A worm on a small motor drives a toy rover's front axle through this gear. The axle, a plain steel rod of 2 mm (+0/−0.03), is the datum. The worm is single-start, module 0.5, 20°, with its axis 14.05 mm behind and upright; its pitch radius is 2.5 mm. It turns at 1,500 rpm and the axle should turn at about 33. The motor's underside is 13 mm above the axle and the floor 17.5 mm below, of which 4 mm must stay free. The deck between them has a slot 5 mm wide. The gear carries 0.019 N m when the motor stalls. A child forcing the wheels brings 0.1 N m, which must not break teeth. It is fitted by hand, and the maker needs 20,000 a year.

1,500 / 33 rpm calls for 46 teeth. At module 0.5 the pitch radius is 11.5 mm, so with the worm's 2.5 mm the teeth run 0.05 mm apart from full depth. The gear is 24 mm across, at least 1 mm under the motor and 5.5 mm over the floor.

Moulded acetal runs dry against the worm and is strong enough at 1.5 mm width: 0.1 / 0.0115 = 8.7 N on a tooth, or 8.7 / (1.5 × 0.5 × 0.4) = 29 MPa. The teeth are thinned by 0.065 mm for play.

A 5 mm hub adds 1.5 mm of length. The bore starts at 2.05 mm to guide the axle in square, then narrows to 1.93 mm for the last 2 mm. That short grip is meant to hold above 0.019 N m and slip at about 0.1, before the teeth fail; tests must confirm it.

The model, in FreeCAD:

```python
"""Axle gear."""

import math
import FreeCAD as App
import Part
from FreeCAD import Vector

SIDES = (-1, 1)
AXLE_D = 2
PRESS_BORE = AXLE_D - 0.07
GUIDE_BORE = AXLE_D + 0.05  # starts a hub square on its shaft
GEAR_GRIP = 2
BORE_LEAD_IN = 0.3
DRAFT = 1
MODULE, PRESSURE_ANGLE, TEETH = 0.5, 20, 46
BACKLASH = 0.13  # at the pitch radii, half from the worm, half from the gear
GEAR_W = 1.5
GEAR_HUB_D, GEAR_HUB_L = 5, 1.5
LEAD = math.pi * MODULE
GEAR_PITCH_R = MODULE * TEETH / 2


def hub_bore(grip, depth):
    """The room for a shaft, up from its mouth at z = 0: lead-in, guide, a short ramp, then the grip to the far end."""
    guide_r, grip_z = GUIDE_BORE / 2, depth - grip
    points = [(0, 0), (guide_r + BORE_LEAD_IN, 0), (guide_r, BORE_LEAD_IN), (guide_r, grip_z - BORE_LEAD_IN),
              (PRESS_BORE / 2, grip_z), (PRESS_BORE / 2, depth), (0, depth), (0, 0)]
    profile = Part.Face(Part.makePolygon([Vector(x, 0, z) for x, z in points]))
    return profile.revolve(Vector(0, 0, 0), Vector(0, 0, 1), 360)


def polar(radius, degrees):
    return Vector(radius * math.cos(math.radians(degrees)), radius * math.sin(math.radians(degrees)), 0)


def gear_flank(side):
    """Root, pitch and tip points of an involute flank of the tooth that points along +x."""
    base_r = GEAR_PITCH_R * math.cos(math.radians(PRESSURE_ANGLE))

    def involute(r):
        angle = math.acos(base_r / r)
        return math.tan(angle) - angle

    half_tooth = (LEAD - BACKLASH) / 4 / GEAR_PITCH_R + involute(GEAR_PITCH_R)
    return [polar(r, side * math.degrees(half_tooth - involute(r)))
            for r in (GEAR_PITCH_R - 1.25 * MODULE, GEAR_PITCH_R, GEAR_PITCH_R + MODULE)]


length = GEAR_W + GEAR_HUB_L
bore = hub_bore(GEAR_GRIP, length)

left, right = (gear_flank(s) for s in SIDES)
root_middle = polar(GEAR_PITCH_R - 1.25 * MODULE, 180 / TEETH)
edges = []
for i in range(TEETH):
    turn = App.Rotation(Vector(0, 0, 1), i * 360 / TEETH)
    next_turn = App.Rotation(Vector(0, 0, 1), (i + 1) * 360 / TEETH)
    a, b = ([turn.multVec(p) for p in flank] for flank in (left, right))
    edges += [
        Part.Arc(*a).toShape(),
        Part.LineSegment(a[2], b[2]).toShape(),
        Part.Arc(b[2], b[1], b[0]).toShape(),
        Part.Arc(b[0], turn.multVec(root_middle), next_turn.multVec(left[0])).toShape(),
    ]
gear = Part.Face(Part.Wire(edges)).extrude(Vector(0, 0, GEAR_W))

hub_top_r = GEAR_HUB_D / 2 - GEAR_HUB_L * math.tan(math.radians(DRAFT))
hub = Part.makeCone(GEAR_HUB_D / 2, hub_top_r, GEAR_HUB_L, Vector(0, 0, GEAR_W))
gear = gear.fuse(hub)
hub_foot = [e for e in gear.Edges
            if isinstance(e.Curve, Part.Circle) and e.CenterOfMass.isEqual(Vector(0, 0, GEAR_W), 1e-5)]
gear = gear.makeFillet(GEAR_W / 2, hub_foot)

# The axle enters at the hub's end
bore.rotate(Vector(0, 0, 0), Vector(1, 0, 0), 180)
bore.translate(Vector(0, 0, length))
gear = gear.cut(bore)

result = gear
Part.show(result)
```
